Forty of these are needed a year, one under each balancing spring of a palletizing arm. The spring is 48 mm across outside, at least 36 mm inside, and pushes down with up to 875 N. A plastic guide tube, 31 mm inside and 34 mm outside, stands within the coil on the same face. The part hangs on two 6 mm rods, 12 mm either side of the axis, each with an M6 lock nut underneath. Two moving 4 mm rods, 13 mm either side at right angles to the first pair, must slide through without touching. The next springs leave room for a diameter of 53 mm.

This is a plate between a ring of load and two nuts, so a plain disc does it: 48 mm across, to match the coil, and 6 mm thick, in mild steel.

The spring pushes down all round, while the nuts hold only on one line. Along that line two holes are missing, which leaves 34.8 mm of width: 437 N x 13.4 mm / 209 mm3 = 28 MPa.

All four holes are 6.6 mm. That is the normal clearance for the 6 mm rods, and it gives the moving 4 mm rods 1.3 mm all round, so they stay free if the spring leans a little. One size also means one drill. The holes end 16.3 mm from the axis, inside the coil's 18 mm, so the spring's ground end lies on solid steel.

CAD program (CadQuery, mm):

```python
"""Lower spring seat. It lies on the drawbar's nuts, and the tie rods run through it."""

import cadquery as cq

CLEAR = {3: 3.4, 4: 4.5, 5: 5.5, 6: 6.6, 8: 9, 10: 11, 12: 13.5}
SPRING_D = 48
SEAT_THICK = 6
DRAWBAR_D = 6
DRAWBAR_R = 12
TIE_ROD_AT = 13
DRAWBAR_LEGS, TIE_RODS = [(-DRAWBAR_R, 0), (DRAWBAR_R, 0)], [(0, -TIE_ROD_AT), (0, TIE_ROD_AT)]

disc = (
    cq.Workplane("XY")
    .circle(SPRING_D / 2)
    .extrude(SEAT_THICK)
    .faces(">Z")
    .workplane(origin=(0, 0, SEAT_THICK))
    .pushPoints(DRAWBAR_LEGS + TIE_RODS)
    .hole(CLEAR[DRAWBAR_D])
)

result = disc
```
